- A fixed axle that carries one end of a fighting robot's spinning bar.
- Datum: inner face of a printed plastic wall, with a 3.4 mm hole on the axis.
- On that face, open at the top, is a hexagonal seat 13.3 mm across flats and 1.5 mm deep.
- An M3 screw comes through the hole and reaches 5 mm past the datum.
- The bar's bearing has a 5 mm bore, is 4 mm wide and lies 2.3 to 6.3 mm from the datum. Its inner ring is 7 mm across. It must be free to shift 0.5 mm each way, because the walls' spacing varies.
- Behind the bearing the bar has a 6 mm hole.
- Blows put 390 N across the axle at the bearing's middle.
- The axle goes in from above, already in the bearing; 5 a year.

The hexagonal seat suggests the stock: 13 mm hexagon bar in 7075, with only the journal and collar turned. The 1.5 mm flange keeps the bar's flats, so the seat stops it turning while the M3 screw is tightened, and its width spreads the blow's moment over the plastic wall.

The journal is 4.98 mm, so the bearing slides on it. It ends 6.8 mm from the wall, 0.5 mm past the bearing, and the collar stops 0.5 mm short of it on the other side; that is the float asked for. The collar is 7 mm across and 0.3 mm high, so it can touch only the inner ring.

With the bearing at the end of its float away from the wall, 390 N × 3 mm at the journal's root, a 4.98 mm section with a 3 mm hole, gives 111 MPa, well within 7075. The M3 thread runs right through, and a 0.3 mm chamfer leads into the bearing.

The model, in FreeCAD:

```python
"""Stub axle."""

import math

import FreeCAD as App
import Part
from FreeCAD import Vector

M3 = 3
LEAD_IN = 0.3
BEARING_BORE = 5
BEARING_W = 4
BEARING_LAND = 7
STUB_HEX, STUB_FLANGE, STUB_COLLAR, STUB_FLOAT, STUB_JOURNAL = 13, 1.5, 0.3, 0.5, BEARING_BORE - 0.02
STUB_L = STUB_FLANGE + STUB_COLLAR + BEARING_W + 2 * STUB_FLOAT

collar = STUB_FLANGE + STUB_COLLAR

corner_r = STUB_HEX / 2 / math.cos(math.pi / 6)
corners = [
    Vector(corner_r * math.cos(i * math.pi / 3), corner_r * math.sin(i * math.pi / 3), 0)
    for i in range(6)
]
flange = Part.Face(Part.makePolygon(corners + corners[:1])).extrude(Vector(0, 0, STUB_FLANGE))

part = flange.multiFuse([
    Part.makeCylinder(BEARING_LAND / 2, collar),
    Part.makeCylinder(STUB_JOURNAL / 2, STUB_L),
]).removeSplitter()

top_edge = [e for e in part.Edges if abs(e.CenterOfMass.z - STUB_L) < 1e-4]
part = part.makeChamfer(LEAD_IN, top_edge)
part = part.cut(Part.makeCylinder(M3 / 2, STUB_L + 2, Vector(0, 0, -1)))

result = part
Part.show(result)
```
